The last double gear before a servo's output is yours. It runs on a fixed 1.2 mm steel pin, between the gear below, whose top is our zero height, and a face in the case's roof at 6.45 mm.

Both of its partners share an axis 6.02 mm away. The one that drives it has 8 teeth, module 0.35, 25 degrees, shift +0.5, tip 3.73 mm, and ends at 2.7 mm high; reduce by 3.375. The one it drives has 23 teeth, module 0.4, 25 degrees, shift -0.28, tip 9.79 mm, from 2.75 to 6.25 mm high; reduce by 3.29.

The case leaves a radius of 5.1 mm up to 2.7 mm high, and 2.1 mm above that. Its worst load is 62 mN m, at a stall, in either direction; speed is about 275 rpm. The gears are greased and may be damp. One per servo, 200,000 servos a year.

62 mN m on a pinion of 1.4 mm pitch radius is a tooth force of 44 N, so the pinion settles this gear. It has 7 teeth of module 0.4 and a shift of +0.3. Its teeth run the full 3.5 mm width of the output wheel. The estimated root stress is 81 MPa, which rules out plain nylon at about 45 when damp. PA6-GF30 bears about 100. It survives a stall, but repeated stalls will tire it.

The wheel has 27 teeth and a shift of -0.84, is 2.3 mm wide and 9.65 mm across the tips. Wheel and pinion are injection moulded as one piece.

The gear is 6.35 mm high, which leaves 0.05 mm at each end. A bore of 1.23 mm gives 0.03 mm of play and keeps 0.45 mm of wall under the pinion's roots. The gate is sunk in a 0.3 mm dimple under the wheel, opposite a pinion tooth, so the weld line avoids the pinion's roots.

The part in build123d (millimetres):

```python
"""Third gear, drawn from its wheel's underside, which is 0.05 mm above the brief's zero height."""

from collections import namedtuple
from math import acos, cos, degrees, radians, sin, tan
from build123d import *

LEAD_IN = 0.3
DECK_TOP = 16.0
Gear = namedtuple("Gear", "module pressure_angle teeth shift tip_d foot_d")
PINIONS = [Gear(0.2, 25, 9, 0.6, 2.36, 1.61), Gear(0.25, 20, 9, 0.55, 2.96, 2.1), Gear(0.35, 25, 8, 0.5, 3.73, 2.52), Gear(0.4, 25, 7, 0.3, 3.75, 2.49)]
WHEELS = [Gear(0.2, 25, 48, -1.2, 9.66, 8.96), Gear(0.25, 20, 40, -1.05, 10.02, 9.38), Gear(0.35, 25, 27, -0.84, 9.65, 8.62), Gear(0.4, 25, 23, -0.28, 9.79, 8.55)]
WHEEL_WIDTHS = [0.9, 1.2, 2.3, 3.5]
TOOTH_THINNING = 0.015
END_PLAY = 0.05
WHEEL_GAP = 0.4
DECK_GAP = 0.25
RUNNING_PLAY = 0.03
WHEEL_Z = [DECK_TOP + DECK_GAP + sum(WHEEL_WIDTHS[:k]) + k * WHEEL_GAP for k in range(4)]
SOCKET_Z = WHEEL_Z[3] + WHEEL_WIDTHS[3] + 0.2  # the face in the case's roof, measured like DECK_TOP from the servo's base
PIN_D = 1.2
GATE_R, DIMPLE_D, DIMPLE_H = 2.4, 1.2, 0.3  # the gate's stub stays sunk in a dimple under each wheel
UP = (Align.CENTER, Align.CENTER, Align.MIN)


def polar(radius, angle):
    return radius * cos(radians(angle)), radius * sin(radians(angle))


def gear_outline(gear, phase=0.0):
    """Involute teeth with full round roots. With phase 0 a tooth points along +x, with 0.5 a gap."""
    involute = lambda angle: tan(angle) - angle
    pressure, pitch = radians(gear.pressure_angle), 360 / gear.teeth
    base, tip, foot = gear.module * gear.teeth / 2 * cos(pressure), gear.tip_d / 2, gear.foot_d / 2
    thickness = radians(90) + 2 * gear.shift * tan(pressure) - TOOTH_THINNING / gear.module
    slope = lambda r: acos(min(base / r, 1))
    half = lambda r: degrees(thickness / gear.teeth + involute(pressure) - involute(slope(r)))
    radii = [foot + (tip - foot) * (k / 6) ** 1.5 for k in range(7)]
    with BuildLine(mode=Mode.PRIVATE) as tooth:
        for side in (-1, 1):
            Spline([polar(r, side * half(r)) for r in radii])
        ThreePointArc(polar(tip, -half(tip)), (tip, 0), polar(tip, half(tip)))
        TangentArc(polar(foot, half(foot)), polar(foot, pitch - half(foot)), tangent=polar(-1, half(foot) - degrees(slope(foot))))
    with BuildSketch(mode=Mode.PRIVATE) as outline:
        make_face([edge.rotate(Axis.Z, (k + phase) * pitch) for k in range(gear.teeth) for edge in tooth.edges()])
    return outline.sketch


stage = 2
top = SOCKET_Z
shaft_d = PIN_D

height = top - END_PLAY - WHEEL_Z[stage]
with BuildPart() as gear:
    extrude(gear_outline(WHEELS[stage], phase=0.5), amount=WHEEL_WIDTHS[stage], dir=(0, 0, 1))
    extrude(gear_outline(PINIONS[stage + 1]), amount=height, dir=(0, 0, 1))
    Cylinder((shaft_d + RUNNING_PLAY) / 2, height, align=UP, mode=Mode.SUBTRACT)
    Cone(shaft_d / 2 + LEAD_IN / 2, shaft_d / 2, LEAD_IN, align=UP, mode=Mode.SUBTRACT)
    with Locations((-GATE_R, 0)):
        Cylinder(DIMPLE_D / 2, DIMPLE_H, align=UP, mode=Mode.SUBTRACT)

result = gear.part
```
